On a cargo drone's landing gear a cross brace ties the two front legs together. You design one half of the joint between brace and leg; the other half exists.

Datum: where the tube axes cross. y runs up the leg, x toward the brace, and both axes lie in the plane z = 0.

- Leg: 35 mm tube, straight here, not to be drilled.
- Brace: 30 mm tube at 77° to the upper leg. It starts 26 mm from the datum and has a 6.5 mm hole facing you at 42 mm, and a like one behind that takes a 6 mm peg of the other half.
- Other half: stops 0.3 mm short of z = 0. It has pilot holes for 3.5 mm tapping screws at (24, −42), (24, 38), (−24, −42) and (−24, 42).

A hard landing puts 1,200 N on the foot and pulls the brace with about 660 N. Mud, rain and stones. The same part serves left and right: 8,000 a year.

The leg may not be drilled, so this half has to clamp it. It also stops 0.3 mm short of the joint plane. The 0.6 mm gap between the halves lets the screws press on the tubes before the plastic meets.

Glass-filled nylon, injection moulded, gives both tube seats, ribs and screw ears in one piece without machining. It opens straight along z. The flat ends of both seats and the sides of the bands are up to 21 mm high, and would drag in the mould if they stood upright. They need at least 0.5° of draft and have 1°, like the ears, which takes up to 0.4 mm off each at the top.

The shell is 3 mm thick. It holds 100 mm of the leg and 54 mm of the brace. Bands near both ends of the leg seat are 4 mm thick, beside the screws. A 2.3 mm web fills the corners between the tubes and stiffens the angle.

Friction alone should not hold the brace, so a 6 mm peg enters its hole. With a like peg in the other half, each takes 330 N, or 330 / 28 = 12 MPa in shear.

The ears are 8.2 mm high with 4 mm clearance holes, so that the screws draw the halves together.

The part in CadQuery (millimetres):

```python
"""Front tee cap."""

import math
import cadquery as cq

DRAFT = 1
UP = (0, 0, 1)
AFT = (0, 1, 0)
RIGHT = (1, 0, 0)
BOTH = (1, -1)
ACROSS = cq.Plane((0, 0, 0), RIGHT, AFT)  # sketches in x and -z, heights along y


def sin(degrees):
    return math.sin(math.radians(degrees))


def cos(degrees):
    return math.cos(math.radians(degrees))


def tan(degrees):
    return math.tan(math.radians(degrees))


def post(d, z0, z1, x, y, draft=DRAFT):
    """A round boss, d across at z0 and tapering toward z1."""
    height = abs(z1 - z0)
    foot, way = cq.Vector(x, y, z0), cq.Vector(0, 0, math.copysign(1, z1 - z0))
    return cq.Workplane(obj=cq.Solid.makeCone(d / 2, d / 2 - height * tan(draft), height, foot, way))


def rod(d, z0, z1, on):
    return cq.Workplane(on).workplane(offset=z0).circle(d / 2).extrude(z1 - z0)


def half_rod(d, z0, z1, on):
    """The upper half of a lying rod; its flat ends have draft and lean inward toward the top."""
    low, high = sorted((z0, z1))
    room = (
        cq.Workplane(cq.Plane((0, 0, 0), on.zDir, UP))
        .workplane(offset=-1)
        .center((low + high) / 2, 0)
        .rect(high - low, 2 * d)
        .extrude(d + 1, taper=DRAFT)
    )
    return rod(d, low - 1, high + 1, on).intersect(room)


ARM_Z = 711
FRAME_H = 35
PLATE_H = 3
PLATE_TOP = FRAME_H + PLATE_H
LEG_D = 35
LEG_LEAN = 13
FOOT_Z = 22
LEG_RISE = (ARM_Z - PLATE_TOP - FOOT_Z) / cos(LEG_LEAN)
LEG_TOP, LEG_FOOT = {"front": -228, "rear": 62}, {"front": -330, "rear": 405}
BRACE_D = 30
BRACE_SHORT = 26

TEE_L, TEE_REACH, TEE_GAP, TEE_EAR, TEE_SCREWS = 50, 80, 0.3, 8.5, [(24, -42), (24, 38), (-24, -42), (-24, 42)]
PEG_AT, PEG_D = 42, 6  # a peg of each half enters the brace


def brace_plane(end):
    """Along the brace, in its tee."""
    slope = sin(LEG_LEAN) * LEG_RISE / math.hypot(LEG_TOP[end] - LEG_FOOT[end], LEG_RISE)
    return cq.Plane((0, 0, 0), UP, (math.sqrt(1 - slope ** 2), slope, 0))


end = "front"

brace = brace_plane(end)
part = half_rod(LEG_D + 6, -TEE_L, TEE_L, ACROSS)
for side in BOTH:
    part = part.union(half_rod(LEG_D + 8, side * (TEE_L - 16), side * (TEE_L - 4), ACROSS))
part = part.union(half_rod(BRACE_D + 6, 0, TEE_REACH, brace))

tip = brace.zDir * (TEE_REACH - 12)
web = (
    cq.Workplane("XY")
    .polyline([
        (10, -TEE_L),
        (29, -TEE_L + 2),
        (tip.x, tip.y - 17),
        (tip.x - 8, tip.y + 15),
        (29, TEE_L - 7),
        (10, TEE_L),
    ])
    .close()
    .extrude(2.6, taper=DRAFT)
)
part = part.union(web)

ear = cq.Sketch().rect(13, 8.4).vertices().fillet(3.5)
for x, y in TEE_SCREWS:
    part = part.union(
        cq.Workplane("XY", origin=(x - math.copysign(2.3, x), y, 0))
        .placeSketch(ear)
        .extrude(TEE_EAR, taper=DRAFT)
    )

part = part.cut(rod(LEG_D, -TEE_L - 1, TEE_L + 1, ACROSS))
part = part.cut(half_rod(BRACE_D, BRACE_SHORT - 0.3, TEE_REACH + 2, brace))  # the leaning shoulder stays clear of the brace's end
part = part.cut(rod(BRACE_D - 3, 0, BRACE_SHORT, brace))

peg = brace.zDir * PEG_AT
part = part.union(post(PEG_D, BRACE_D / 2 + 1, BRACE_D / 2 - 3, peg.x, peg.y))
for x, y in TEE_SCREWS:
    part = part.cut(post(4, 0, TEE_EAR, x, y, 0.6))

part = part.cut(cq.Workplane("XY", origin=(0, 0, -30)).rect(200, 200).extrude(30 + TEE_GAP))

result = part
```
